- One pinion is to serve two small gearboxes in a cleaning robot: two wheel drives and two brush drives. That makes 400,000 a year.
- Both motors have a knurled 2 mm shaft and a boss 1.6 mm high. Distances below are from the motor's face.
- Wheel drive: shaft 7.5 mm long. It meshes with a nylon wheel of 50 teeth, whose face lies from 3.3 to 6.5 mm, at a centre distance of 15.5 mm.
- Brush drive: shaft 6.5 mm long. It meshes with an acetal wheel of 44 teeth, from 2.4 to 5.4 mm, at 14 mm.
- Both wheels: module 0.5, 20°, profile shift −0.3.
- Worst load: 13.5 N mm at the wheel motor, which runs at 4,400 rpm. The brush motor runs at 7,400 rpm with about a tenth of that load.
- Greased, closed cases.

Both centre distances call for 12 teeth at module 0.5. So few teeth would be undercut, so I shift the profile by +0.3, which matches the wheels' −0.3 and keeps the centres.

Acetal runs quietly in grease and moulds accurately at this size. The worst tooth force is 13.5 / 3 = 4.5 N. Over the 3.2 mm face of the mating wheel, with a form factor of 0.3, that gives about 9 MPa, which acetal bears easily.

The pinion is 4 mm long. Set 2.9 mm from the wheel motor's face, or 2.1 mm from the brush motor's, it covers the whole width of its wheel and clears the boss.

The bore is 1.95 mm, a 0.05 mm press on the shaft, and the knurl bites into it. About 1.5 mm of material remains between bore and tooth roots. A lead-in of 0.25 mm starts the shaft straight. The plain cylinder of teeth needs no slides in its mould.

The model, in FreeCAD:

```python
"""Motor pinion. z = 0 is its end toward the motor, 2.9 mm from the wheel motor's face or 2.1 mm from the brush motor's."""

import FreeCAD as App
import Part
from FreeCAD import Vector
from math import acos, cos, degrees, pi, radians, sin, tan


def polar(radius, angle):
    return Vector(radius * cos(radians(angle)), radius * sin(radians(angle)), 0)


PRESS = 0.05
FINE = 0.5
PINION = 12
SHIFT = 0.3
BACKLASH = 0.12
MOTOR_SHAFT = 2


def teeth(module, count, shift, on_axis):
    """Spur teeth, 20 degrees, with either a tooth or a gap on the x axis."""
    pitch, involute, step = module * count / 2, lambda a: tan(a) - a, 360 / count
    base, root, tip = pitch * cos(radians(20)), pitch - (1.25 - shift) * module, pitch + (1 + shift) * module
    thick = module * (pi / 2 + 2 * shift * tan(radians(20)) - BACKLASH / 2)
    half = lambda r: degrees(thick / 2 / pitch + involute(radians(20)) - involute(acos(min(base / r, 1))))
    flank, edges = (max(base, root), (max(base, root) + tip) / 2, tip), []
    for a in ((k + (0 if on_axis else 0.5)) * step for k in range(count)):
        for way in (-1, 1):
            edges.append(Part.Arc(*(polar(r, a + way * half(r)) for r in flank)).toShape())
            if root < base:
                edges.append(Part.LineSegment(polar(root, a + way * half(base)), polar(base, a + way * half(base))).toShape())
        edges.append(Part.Arc(*(polar(tip, a + way * half(tip)) for way in (-1, 0, 1))).toShape())
        edges.append(Part.Arc(*(polar(root, a + turn) for turn in (half(root), step / 2, step - half(root)))).toShape())
    return Part.Face(Part.Wire(Part.sortEdges(edges)[0]))


def cores(d, start, end, lead):
    """The room of cored holes, with a lead-in at their start."""
    section = [(0, start), (d / 2 + lead, start), (d / 2, start + lead), (d / 2, end), (0, end), (0, start)]
    profile = Part.Face(Part.makePolygon([Vector(r, 0, z) for r, z in section]))
    return profile.revolve(Vector(0, 0, 0), Vector(0, 0, 1), 360)


def pinion_teeth(module):
    return teeth(module, PINION, SHIFT, True)


shaft = MOTOR_SHAFT

gear = pinion_teeth(FINE).extrude(Vector(0, 0, 4))
gear = gear.cut(cores(shaft - PRESS, 0, 4, lead=0.25))

result = gear
Part.show(result)
```
